Two of these hold down a 14.5 kg battery in a folded steel tray that jolts over floor joints; 600 a year. Datum: the tray's floor under the battery's middle.

The pack is 200 front to back and 104 high, and stands on 2 mm pads. Its rear top edge is bevelled by 31 at 45 degrees. In front, an M5 stud stands 115 from the datum. Behind, the tray's rear wall has its inside face at 108.5 and ends 69.4 up; from its outer top edge, 110 from the datum, the lid slopes forward at 45 degrees. The lid's flat underside is 113 up. The wall has a 5.5 hole, 46.5 up, and no tool fits between wall and pack.

Foam pads, 25 × 40 and 6 thick when free, are available; squeezed to 4 they press with about 60 N. The pack must lift out for service.

The strap has to go round the pack and under a sloping lid, so it follows both. I use 304 sheet, 1.5 thick and 25 wide, laser cut and folded four times: foot, front top edge, and two bends of 45 degrees over the bevel.

Its top is 111.5 above the floor, 1.5 under the lid. Inside, it leaves 4 mm over the pack for two foam pads, placed near the bends where the strap is stiffest. Rigid straps would press with 4 × 60 = 240 N. But these are springs too: 60 N on each pad would raise the strap by about 0.7 mm at the front pad and 1.7 mm at the rear one, so the foam settles at about 46 and 32 N. Two straps then press with 2 × 78 = 156 N, against the pack's weight of 142 N, so the pack stays on its pads in jolts of up to about 2 g. The strap's middle bows up by about 1.2 mm, still under the lid's flat; its upper rear bend may just touch the lid's slope, which does no harm.

The foot drops over the front stud and is nutted from above. The rear leg lies flat against the tray's wall. As no tool fits behind the pack, a clinch nut in this leg takes a screw from outside. The inner face of the leg is 7 mm from the pack, which leaves room for the nut. One nut and one screw free each strap.

CAD program (build123d, mm):

```python
"""Battery strap."""

import math
from build123d import *

SHEET_T = 1.5
CLEAR = {2.5: 2.9, 3: 3.4, 4: 4.5, 5: 5.5, 8: 9, 10: 11, 12: 13.5}  # clearance holes
BOX_REAR = -512
BOX_TOP = 130
BOX_SLOPE = 45
BOX_FLOOR = 14
LID_PLAY = 0.5
BEND_R = 1.5
TRAY_IN = SHEET_T + LID_PLAY
TRAY_REAR = BOX_REAR + TRAY_IN
FLOOR_TOP = BOX_FLOOR + SHEET_T
TRAY_LOW = BOX_TOP - BOX_SLOPE + TRAY_IN - SHEET_T * math.sqrt(2)  # the lid's slope seats on the rear wall's outer edge
CLINCH_D = 6.4
BATTERY = (375, 200, 104)
BATTERY_Y = -400
PAD_T = 2
STRAP_W = 25
STRAP_FOOT = 22
STRAP_PLAY = 1
STRAP_SCREW_Z = 62
FOAM_T = 4
STRAP_HALF, STRAP_H = BATTERY[1] / 2 + STRAP_PLAY, PAD_T + BATTERY[2] + FOAM_T
STRAP_STUD = STRAP_HALF + STRAP_FOOT - 8
STRAP_REAR, STRAP_KNEE, STRAP_HOLE = TRAY_REAR + 2 * SHEET_T - BATTERY_Y, TRAY_LOW - FLOOR_TOP, STRAP_SCREW_Z - FLOOR_TOP
STRAP_PATH = [(STRAP_HALF + STRAP_FOOT, 0), (STRAP_HALF, 0), (STRAP_HALF, STRAP_H), (STRAP_REAR + STRAP_H - STRAP_KNEE, STRAP_H), (STRAP_REAR, STRAP_KNEE), (STRAP_REAR, STRAP_HOLE - 10)]


def folded(path):
    """The section of a folded sheet whose metal lies to the right of path, with its bends rounded."""
    points = [Vector(p) for p in path]
    ways = [(b - a).normalized() for a, b in zip(points, points[1:])]
    right = [Vector(w.Y, -w.X) for w in ways]
    mitres = [right[0], *((a + b) / (1 + a.dot(b)) for a, b in zip(right, right[1:])), right[-1]]
    other = [p + m * SHEET_T for p, m in zip(points, mitres)]
    with BuildSketch() as section:
        Polygon(*[(p.X, p.Y) for p in other + points[::-1]], align=None)
        for a, b, *corners in zip(ways, ways[1:], points[1:], other[1:]):
            outer, inner = corners if a.cross(b).Z < 0 else corners[::-1]
            fillet(section.vertices().sort_by_distance(inner)[0], BEND_R)
            fillet(section.vertices().sort_by_distance(outer)[0], BEND_R + SHEET_T)
    return section.sketch


with BuildPart() as strap:
    extrude(Plane.YZ * folded(STRAP_PATH), STRAP_W / 2, both=True)
    with Locations((0, STRAP_STUD)):
        Hole(CLEAR[5] / 2)
    with Locations(Plane.XZ.offset(-STRAP_REAR) * Pos(0, STRAP_HOLE)):
        Hole(CLINCH_D / 2, SHEET_T)

result = strap.part
```
